Two of these hold a hose pump's lid shut against the rollers, with an allowance of 150 N each. The latch turns half a turn by finger on a shoulder screw, 5 mm in diameter and 6 mm long under a 9 mm head, which stands on a flat face. Take that axis and face as datum.

When shut, it must hold the far side of a hook on the lid. That side is an arc of 17 mm radius about the axis; the hook comes no nearer than 13.5 mm to it and stands 3.5 mm above the face. Beyond the arc, a groove is free out to 21.6 mm. A 2 mm stop pin, 2.4 mm high, stands 5.1 mm to one side of the axis, square to the line of the hook. Dimples for a sprung ball lie 8.8 mm from the axis, toward the hook and opposite. Product may drip on it. The yearly number is 160.

A half turn has to carry a lip round the back of the hook, as in a sash lock. The lip's inner face is straight and 17.05 mm from the axis, so it goes round the 17 mm arc with 0.05 mm of play and bears at its middle. The tip ends at 20 mm with rounded corners, inside the groove.

Between body and lip, a 5 mm high slot passes over the hook. The lip is 2.95 mm thick and 13 wide. With 150 N about 3.4 mm below its root, it sees 510 / 18.9 = 27 MPa, and acetal yields near 65.

A relief 2.6 mm high under the heel clears the stop pin, and its straight edge meets the pin at both ends of the half turn. An M5 hole at 8.8 mm takes a ball plunger for the dimples. The counterbore leaves 5.8 mm under the screw's head, so the latch has 0.2 mm of end play and turns freely.

It's milled from bar, underside first. Acetal slides well and doesn't rust.

The part in FreeCAD (millimetres):

```python
"""Latch. A turn button, open. Half a turn takes the straight lip at its tip round the hook on the lid, like a sash lock.

The axis is z. z = 0 is the latch's underside, which runs up to 0.2 mm above the datum face; the hook lies toward +y.
"""

import math

import FreeCAD as App
import Part
from FreeCAD import Vector

HOOK_R = 17
LATCH_W = 13
LATCH_REACH = 20
LATCH_H = 12
LATCH_R = 1.5
LATCH_BORE, LATCH_WELL, LATCH_LIFT, LATCH_BODY_R, LATCH_SLOT, LIP_PLAY = 5.05, 9.4, 0.2, 13, 5, 0.05
SHOULDER_L = 6
HEEL_R = 3.7
HEEL_H = 2.6
HEEL_BLEND = 1.1
STOP_PIN = 2
PLUNGER_AT = 8.8


def line(a, b):
    return Part.LineSegment(Vector(*a), Vector(*b)).toShape()


def arc(a, mid, b):
    return Part.Arc(Vector(*a), Vector(*mid), Vector(*b)).toShape()


def prism(edges, height):
    return Part.Face(Part.Wire(edges)).extrude(Vector(0, 0, height))


lip = HOOK_R + LIP_PLAY

w = LATCH_W / 2
x = w - LATCH_R
y = -LATCH_REACH + LATCH_R
d = LATCH_R * math.sqrt(0.5)
outline = [
    arc((w, 0), (0, w), (-w, 0)),
    line((-w, 0), (-w, y)),
    arc((-w, y), (-x - d, y - d), (-x, -LATCH_REACH)),
    line((-x, -LATCH_REACH), (x, -LATCH_REACH)),
    arc((x, -LATCH_REACH), (x + d, y - d), (w, y)),
    line((w, y), (w, 0)),
]
latch = prism(outline, LATCH_H)

# the hook passes under here
slot = Part.makeBox(LATCH_W + 2, lip, LATCH_SLOT, Vector(-w - 1, -lip, 0))
slot = slot.cut(Part.makeCylinder(LATCH_BODY_R, LATCH_SLOT + 2, Vector(0, 0, -1)))
latch = latch.cut(slot)

# the stop pin meets one end of this relief open, and the other shut
low = -STOP_PIN / 2
high = low + LATCH_W
blend_y = low + HEEL_BLEND
blend_x = math.sqrt((HEEL_R + HEEL_BLEND) ** 2 - blend_y ** 2)
touch_x = blend_x * HEEL_R / (HEEL_R + HEEL_BLEND)
touch_y = blend_y * HEEL_R / (HEEL_R + HEEL_BLEND)
# halfway round the blend, from its tangent point on the heel to the one on the straight edge
a = (math.pi + math.atan2(blend_y, blend_x) + 1.5 * math.pi) / 2
mid_x = blend_x + HEEL_BLEND * math.cos(a)
mid_y = blend_y + HEEL_BLEND * math.sin(a)
heel = [
    line((blend_x, low), (LATCH_W, low)),
    line((LATCH_W, low), (LATCH_W, high)),
    line((LATCH_W, high), (-LATCH_W, high)),
    line((-LATCH_W, high), (-LATCH_W, low)),
    line((-LATCH_W, low), (-blend_x, low)),
    arc((-blend_x, low), (-mid_x, mid_y), (-touch_x, touch_y)),
    arc((-touch_x, touch_y), (0, HEEL_R), (touch_x, touch_y)),
    arc((touch_x, touch_y), (mid_x, mid_y), (blend_x, low)),
]
latch = latch.cut(prism(heel, HEEL_H))

well_depth = LATCH_H - SHOULDER_L + LATCH_LIFT
latch = latch.cut(Part.makeCylinder(LATCH_BORE / 2, LATCH_H + 2, Vector(0, 0, -1)))
latch = latch.cut(Part.makeCylinder(LATCH_WELL / 2, well_depth + 1, Vector(0, 0, LATCH_H - well_depth)))
latch = latch.cut(Part.makeCylinder(5 / 2, LATCH_H + 2, Vector(0, -PLUNGER_AT, -1)))

result = latch
Part.show(result)
```
